- Front upper cover of a delivery robot's base. It holds the forward sensors and keeps spills out. 1,500 a year.
- Datum: floor point midway between the drive wheels, x left, y rear, z up, mm. The base outline is 486 x 536.
- It must come off forward while the deck stands above it at z 248. A lidar looks out above z 229.
- A rear cover roofs the middle. Its edge runs 54 inside the outline and has a ledge with a foam strip.
- Four brackets, tapped M3: x ±72 at the front, z 127; both sides at y −108, z 170. A band hides these places.
- Ultrasonic sensors, 10 diameter: x ±125 and ±153, z 211, facing forward.
- Fisheye camera: x 0, z 154. Barrel 14 diameter; flange at y −248, held from behind by two 2.9 tapping screws at x ±15.
- Lamps, 72 x 12: x ±131, z 162.
- Depth camera, 90 wide, lens face at (0, −248, 207), looking forward and 48 degrees up. A glass, 84 x 20 x 1, is bonded in behind its window and closes it.

Since it must leave forward under a standing deck, nothing may pass through this cover. It is a horseshoe round the front, whose top lies at most 223 mm above the floor, and its inner edge laps over the foam strip on the rear cover's ledge.

It is moulded in ABS with 3 mm walls. The mould opens along the same forward line, so the sensor bores, lamp windows and camera window all form without side cores. The sides' 2 degree taper and the roof's slight fall toward the front serve as draft.

The depth camera looks steeply up, so the nose has a scoop whose floor lies square to its view, with a window 76 mm wide and, seen from ahead, 10 mm high; along the sloping floor that is 15 mm. Each ultrasonic sensor sits in a 10.2 mm bore in a thickened seat, which faces it straight ahead although the wall slopes.

The plastic enters where the fisheye port is drilled afterwards, so no gate mark remains. Four countersunk M3 screws hold the cover, all under the band. Their holes are drilled after moulding too, since the two at the sides lie across the mould's opening line.

The model, in build123d:

```python
"""Base front. Nothing passes through it, so that it draws off forward from under the deck; the band hides its four screws."""

from functools import cache
from math import asin, cos, degrees, radians, sin, sqrt, tan
from build123d import *

FRONT = -1
LEFT = 1
RIGHT = -1
SIDES = (LEFT, RIGHT)
AHEAD = (0, -1, 0)
BACK = (0, 1, 0)
WALL, SEAM, DRAFT = 3, 0.4, 1
SUNK_M3 = (1.7, 3.4)
HALF_W, HALF_L, CROWN_R, CORNER_R, SIDE_TAPER = 243, 268, 1300, 104, 2
BAND_DRAFT = 0.8
TOP_IN, TOP_CREASE, TOP_EDGE_IN, TOP_Z, TOP_FALL = 8, 202, 28, 223, 1 / 95
TOP_SEAM = 54
NOSE_FOOT = ((-300, 119), (-228, 120), (-196, 159), (-88, 161), (-60, 196), (5, 197))  # the front cover's lower edge, behind the band
COVER_STAY_X = 72
COVER_STAY_Z = 127
NOSE_STAY_Y = -108
STAY_Y = -22
STAY_HIGH = 170
LAMP_X, LAMP_Z, LAMP_W, LAMP_H = 131, 162, 72, 12
SONAR_X, SONAR_Z, SONAR_D, FISHEYE_Z = (125, 153), 211, 10, 154
NOSE = ((-238, 96, 220, 100, 200, 58, 165), (-260, 65, 206, 80, 198, 52, 169), (-271, 48, 199, 51, 197, 48, 195))  # y; half width and height of top, cheek, chin
SCOOP_W, SCOOP_Z, SCOOP_Y, SCOOP_LEAN = 94, 200.5, -262, 42
SCOOP_SLOT_W, SCOOP_WINDOW, SCOOP_BROW, BROW_DEPTH = 76, (10, 4, 210), (3, 1.4, 217.5), 0.7  # the camera's window and the groove over it: height, radius, level
BOTTOM_T = 5
BOTTOM_Z = 98
FLOOR_Z = BOTTOM_Z + BOTTOM_T
CROWN_END = degrees(asin((HALF_W * cos(radians(SIDE_TAPER)) - CORNER_R + (CROWN_R - HALF_L) * sin(radians(SIDE_TAPER))) / (CROWN_R - CORNER_R))) - SIDE_TAPER
CORNER_END = 90 - SIDE_TAPER
CORNER_X, CORNER_Y = (CROWN_R - CORNER_R) * sin(radians(CROWN_END)), HALF_L - CROWN_R + (CROWN_R - CORNER_R) * cos(radians(CROWN_END))


def slope(angle):
    return tan(radians(angle))


def corner(angle, inset):
    """The point of the plan's corner whose normal stands at that angle from the y axis."""
    return CORNER_X + (CORNER_R - inset) * sin(radians(angle)), CORNER_Y + (CORNER_R - inset) * cos(radians(angle))


def end_y(x, inset):
    if abs(x) <= corner(CROWN_END, inset)[0]:
        return HALF_L - CROWN_R + sqrt((CROWN_R - inset) ** 2 - x ** 2)
    return CORNER_Y + sqrt((CORNER_R - inset) ** 2 - (abs(x) - CORNER_X) ** 2)


def side_x(y, inset):
    return HALF_W - inset / cos(radians(SIDE_TAPER)) - abs(y) * slope(SIDE_TAPER)


def toward(point, way):
    """A place whose z axis points that way."""
    return Location(Plane(point, z_dir=way))


def facing(end, y, z):
    """The frame of a piece at one end, with its y axis toward the robot's middle."""
    return Location((0, y, z), (0, 0, 90 + 90 * end))


def side_frame(side, inset, z, y=STAY_Y):
    """A frame on the side wall at the stays, with its y axis pointing inward."""
    return Location((side * side_x(y, 0), y, z), (0, 0, side * CORNER_END)) * Pos(0, inset)


def end_frame(end, x):
    """A frame on the floor under the crown of one end, with its y axis pointing inward."""
    return facing(end, 0, 0) * Location((x, -end_y(x, 0), 0), (0, 0, degrees(asin(x / CROWN_R))))


def stay_lean(z):
    return (z - FLOOR_Z - STAY_T / 2) * slope(BAND_DRAFT)


def stayed(wall, z, face, head):
    """The places of a stay on the bottom plate and of its screw at that height, where the stay's face and the screw's head have those insets."""
    return wall * Pos(0, face + stay_lean(z), FLOOR_Z), wall * Location((0, face, z), (90 + BAND_DRAFT, 0, 0)) * Pos(0, 0, face - head)


STAY_T = 3
NOSE_IN = TOP_IN + WALL + 0.2
FRONT_STAYS, FRONT_STAY_SCREWS = zip(*(stayed(end_frame(FRONT, side * COVER_STAY_X), COVER_STAY_Z, NOSE_IN, TOP_IN) for side in SIDES))
SIDE_STAYS, SIDE_STAY_SCREWS = zip(*(stayed(side_frame(side, 0, 0, NOSE_STAY_Y), STAY_HIGH, NOSE_IN, TOP_IN) for side in SIDES))
FISHEYE_HOLES = (-15, 15)


def at_x(x):
    return Plane.YZ.offset(x)


def at_y(y):
    return Plane.XZ.offset(-y)


def outline(plane, corners):
    """A face on that plane through corners (u, v) or (u, v, radius)."""
    with BuildSketch() as sketch:
        Polygon(*[c[:2] for c in corners], align=None)
        for u, v, r in (c for c in corners if len(c) > 2 and c[2]):
            fillet(sketch.vertices().sort_by_distance((u, v, 0))[0], r)
    return plane * sketch.face()


def both(half):
    """The corners of one half, and their mirror images."""
    return [*half, *[(-c[0], *c[1:]) for c in half[::-1]]]


def pane(plane, w, h, r, u=0, v=0):
    return outline(plane, [(u + i * w / 2, v + j * h / 2, r) for i, j in ((1, -1), (1, 1), (-1, 1), (-1, -1))])


def plan(inset):
    (ax, ay), (mx, my), (bx, by) = (corner(a, inset) for a in (CROWN_END, 45, CORNER_END))
    with BuildSketch() as sketch:
        with BuildLine():
            for s in SIDES:
                Polyline((s * bx, -s * by), (s * side_x(0, inset), 0), (s * bx, s * by))
                ThreePointArc((s * bx, s * by), (s * mx, s * my), (s * ax, s * ay))
                ThreePointArc((s * ax, s * ay), (0, s * (HALF_L - inset)), (-s * ax, s * ay))
                ThreePointArc((-s * ax, s * ay), (-s * mx, s * my), (-s * bx, s * by))
        make_face()
    return sketch.face()


def ruled(sections):
    return Solid.make_loft([s.outer_wire() for s in sections], ruled=True)


@cache
def tiers(*rows):
    """The plan lofted through rows of (inset, height)."""
    return ruled([Pos(0, 0, z) * plan(inset) for inset, z in rows])


def across(corners, reach=300):
    """A side profile drawn right across the robot."""
    return Solid.extrude(outline(at_x(-reach), corners), (2 * reach, 0, 0))


def peg(place, d, length, draft=DRAFT):
    """A round boss or core that is d wide at its place, and grows along that place's z axis."""
    if not draft:
        return Solid.make_cylinder(d / 2, length, Plane(place))
    return Solid.make_cone(d / 2, d / 2 + length * slope(draft), length, Plane(place))


def top_height(y):
    return TOP_Z - abs(y) * TOP_FALL


def top_body(sink, foot, *more):
    """The base's dark top, which falls a little toward both ends."""
    rows = ((TOP_IN + sink - foot[0], foot[1]), (TOP_IN + sink, TOP_CREASE - 0.4 * sink), (TOP_EDGE_IN + sink + 2, TOP_Z + 2.1 - 0.4 * sink))
    return sum(more, tiers(*rows)) - across([(-300, top_height(300) - sink), (0, TOP_Z - sink), (300, top_height(300) - sink), (300, 240), (-300, 240)])


def nose(sink):
    return Pos(0, 1.45 * sink, 0) * ruled([outline(at_y(y), both([(chin_x, chin), (cheek_x, cheek), (top_x, top)])) for y, top_x, top, cheek_x, cheek, chin_x, chin in NOSE])


def scoop(sink):
    """The hollow in the nose whose floor the lower depth camera looks through."""
    flared = ruled([outline(at_y(y), both([(SCOOP_W / 2 + more, SCOOP_Z - more), (SCOOP_W / 2 + 57 + more, SCOOP_Z + 30)])) for y, more in ((-230, -0.6), (-290, 0.5))])
    rise = slope(SCOOP_LEAN)
    return Pos(0, 0.43 * sink, -sink) * (flared - across([(SCOOP_Y - 30, SCOOP_Z - 30 * rise), (SCOOP_Y + 40, SCOOP_Z + 40 * rise), (SCOOP_Y + 40, 150), (SCOOP_Y - 30, 150)]))


def scoop_slot(high, r, z):
    return Solid.extrude(pane(at_y(-235), SCOOP_SLOT_W, high, r, 0, z), (0, -50, 0))


def lamp_window(side, more=0, w=LAMP_W):
    return Solid.extrude(pane(at_y(-220), w + 2 * more, LAMP_H + 2 * more, LAMP_H / 2 + more - 0.5, side * LAMP_X, LAMP_Z), (0, -60, 0))


SONARS = [toward((side * x, -end_y(x, TOP_EDGE_IN + 1), SONAR_Z), AHEAD) for side in SIDES for x in SONAR_X]
FISHEYE_Y = -248
FISHEYE_D = 15
FISHEYE_SINK = 18.5
FISHEYE_PORT = toward((0, TOP_IN - HALF_L, FISHEYE_Z), AHEAD)


def lid_zone(more):
    """What the rear cover takes of the base's top, with that much more round it."""
    rows = [(more + (TOP_Z - z) * slope(DRAFT), z) for z in (190, 230)]
    return tiers(*((TOP_SEAM - out, z) for out, z in rows)) + across([*((SEAM / 2 - out, z) for out, z in rows), (300, 230), (300, 190)])


drilled = True

with BuildPart() as outer:
    add(top_body(0, (0, 115), nose(0)))
    add(scoop(0), mode=Mode.SUBTRACT)
with BuildPart() as room:
    add(top_body(WALL, (0, 110), nose(WALL)))
    add(scoop(WALL), mode=Mode.SUBTRACT)
    add([peg(place * Pos(0, 0, -8), SONAR_D + 6, 40) for place in SONARS], mode=Mode.SUBTRACT)
    add([peg(toward((x, FISHEYE_Y, FISHEYE_Z), AHEAD), 6.5, 20) for x in FISHEYE_HOLES], mode=Mode.SUBTRACT)
with BuildPart() as cover:
    add(outer.part)
    add(room.part, mode=Mode.SUBTRACT)
    add(across([*NOSE_FOOT, (300, NOSE_FOOT[-1][1]), (300, 100), (-300, 100)]), mode=Mode.SUBTRACT)
    add(lid_zone(SEAM), mode=Mode.SUBTRACT)
    add([lamp_window(side) for side in SIDES], mode=Mode.SUBTRACT)
    add(scoop_slot(*SCOOP_WINDOW), mode=Mode.SUBTRACT)
    add(scoop_slot(*SCOOP_BROW) & scoop(BROW_DEPTH), mode=Mode.SUBTRACT)
    add([peg(place, SONAR_D + 3, 40) for place in SONARS], mode=Mode.SUBTRACT)
    with Locations(*SONARS):
        Hole(SONAR_D / 2 + 0.1, 9)
    with Locations(*[toward((x, FISHEYE_Y, FISHEYE_Z), BACK) for x in FISHEYE_HOLES]):
        Hole(1.15, 9)
    if drilled:
        with Locations(FISHEYE_PORT):
            CounterSinkHole(FISHEYE_D / 2, FISHEYE_SINK / 2, 6, 90)
        with Locations(*FRONT_STAY_SCREWS, *SIDE_STAY_SCREWS):
            CounterSinkHole(*SUNK_M3, 6, 90)

result = cover.part
```
